Two servo amplifiers, a controller and a terminal block ride on the back of a 127 mm wide column tube, which also cools them. They need an enclosure's base part; a cover, 124 mm wide and 120 mm deep, closes it with M3 screws. Brackets above and below leave 920 mm of height. With plugs, the units stand 94 mm high. Seen from the front, upwards from the enclosure's middle and right of the tube's centre, their M4 screws enter the tube at -369, -315, -239, -35, -9, 195, 221 and 405, all at -22 mm. A 44 mm cable duct, whose grommet has a 47 mm rim, opens at -282, -22 mm, and an M4 earth thread at -395, 0 mm. Grommets (56 x 20 mm), 82.5 mm off the tube, admit cables at the top (20 mm) and on the right (-412 mm); they must stay when the cover is off. For the lower one, the cover's right side is cut away from its lower end to -394 mm, up to 112 mm off the tube. Ten a year.

The tray lies flat on the tube, and the units' screws pass through its floor into the tube's wall. The thin floor therefore carries none of their weight and lets their heat through. 1.5 mm sheet is enough.

It is laser cut and bent: 884 mm long, with two 24 mm lips and two full end walls. Low lips leave the units open to both hands once the cover is off. Ten pressed-in M3 nuts in the lips take the cover's screws.

The top grommet sits in the end wall. For the side grommet, a tab rises from the right lip to 117 mm, so that its cables stay put when the cover is removed. Four screws of its own, 42 mm right of the centre, hold the tray. It is anodised, with the earth point masked.

CAD program (CadQuery, mm):

```python
"""Amplifier tray, drawn lying on its floor: x runs up the tube, y to the right as seen from the front, z off the tube.
So RIGHT is the tray's top end here, and BACK its right side."""

import math

import cadquery as cq


def row(count, pitch, middle=0):
    return [middle + (k - (count - 1) / 2) * pitch for k in range(count)]


def pair(apart, middle=0):
    return row(2, apart, middle)


def grid(firsts, seconds):
    return [(a, b) for b in seconds for a in firsts]


CLEARANCE = {3: 3.4, 4: 4.5, 5: 5.5, 6: 6.6, 8: 9}
CLINCH = {3: (4.2, 6.3, 1.5), 4: (5.4, 7.9, 2)}  # hole, body, height
TRACK_Y = -26
TUBE_DEPTH = 127
TUBE_Y = -14
CHAIN_Y = 106
SHEET = 1.5
TUBE_BACK = TRACK_Y + TUBE_Y + TUBE_DEPTH / 2
ENTRY_L = 56
ENTRY_W = 20
AMP_CASE = dict(l=884, w=124, h=122, lip=24, screws=row(5, 185))
CASE_LAP = 22
AMP_UNITS = {"Terminal block": (40, [-342], 3), "Servo amplifier": (190, [-137, 93], 5), "Motion controller": (170, [313], 5)}  # length, places, sockets
AMP_UNIT_Y = -22
AMP_EAR = 14
AMP_WAY = (-282, -22)
AMP_WAY_D = 44
AMP_UNIT_SCREWS = [(end, AMP_UNIT_Y) for long, places, _ in AMP_UNITS.values() for x in places for end in pair(long + AMP_EAR, x)]
AMP_SCREWS, AMP_EARTH = grid(row(4, 270), [42]), (-395, 0)
AMP_TOP_ENTRY = (AMP_CASE["l"] / 2 - SHEET / 2, 20, CHAIN_Y - TUBE_BACK)
AMP_TAB = (2 * SHEET - AMP_CASE["l"] / 2, -386, 117)  # from, to, height: it keeps the side entry on the tray when the cover comes off
AMP_SIDE_ENTRY = (-412, AMP_CASE["w"] / 2 - 1.5 * SHEET, CHAIN_Y - TUBE_BACK)


def flange(turn, out, span, height, t=SHEET, inside=SHEET):
    """A wall bent up from a sheet that lies on z = 0. Its outer face stands at out, in the direction turn."""
    bend = inside + t
    start = out - bend
    s = math.sqrt(0.5)
    return (
        cq.Workplane("XZ")
        .moveTo(start, 0)
        .threePointArc((start + bend * s, bend - bend * s), (out, bend))
        .lineTo(out, height)
        .lineTo(out - t, height)
        .lineTo(out - t, bend)
        .threePointArc((start + inside * s, bend - inside * s), (start, t))
        .close()
        .extrude(span / 2, both=True)
        .rotate((0, 0, 0), (0, 0, 1), turn)
    )


def channel(length, width, height, span):
    body = cq.Workplane("XY").box(length, width - 4 * SHEET, SHEET, centered=(True, True, False))
    for turn in (90, -90):
        body = body.union(flange(turn, width / 2, span, height))
    return body


def tray(case):
    """A floor with two low lips and two full end walls."""
    length, width, flat = case["l"], case["w"] - 2 * SHEET, case["l"] - 4 * SHEET
    body = channel(flat, width, case["lip"], flat)
    bottom, top = 3 * SHEET, case["h"] - SHEET - 0.3
    wall = (
        cq.Workplane("XY")
        .box(SHEET, width - 1, top - bottom)
        .edges("|X")
        .fillet(1)
        .translate((length / 2 - SHEET / 2, 0, (bottom + top) / 2))
    )
    for turn in (0, 180):
        body = body.union(flange(turn, length / 2, width - 4 * SHEET, 4 * SHEET))
        body = body.union(wall.rotate((0, 0, 0), (0, 0, 1), turn))
    case_nuts = (
        cq.Workplane("XZ")
        .pushPoints(grid(case["screws"], [case["lip"] - CASE_LAP / 2]))
        .circle(CLINCH[3][0] / 2)
        .extrude(width, both=True)
    )
    return body.cut(case_nuts)


box = tray(AMP_CASE)

screw_holes = (
    cq.Workplane("XY")
    .pushPoints([*AMP_SCREWS, *AMP_UNIT_SCREWS, AMP_EARTH])
    .circle(CLEARANCE[4] / 2)
    .extrude(SHEET)
)
way = cq.Workplane("XY").center(*AMP_WAY).circle((AMP_WAY_D + 4) / 2).extrude(SHEET)
box = box.cut(screw_holes).cut(way)

tab = (
    cq.Workplane("XY")
    .box(AMP_TAB[1] - AMP_TAB[0], SHEET, AMP_TAB[2] - AMP_CASE["lip"], centered=False)
    .translate((AMP_TAB[0], AMP_CASE["w"] / 2 - 2 * SHEET, AMP_CASE["lip"]))
)
box = box.union(tab)

top_entry = cq.Workplane("XY").box(SHEET, ENTRY_W, ENTRY_L).edges("|X").fillet(6).translate(AMP_TOP_ENTRY)
side_entry = cq.Workplane("XY").box(ENTRY_W, SHEET, ENTRY_L).edges("|Y").fillet(6).translate(AMP_SIDE_ENTRY)
box = box.cut(top_entry).cut(side_entry)

result = box
```
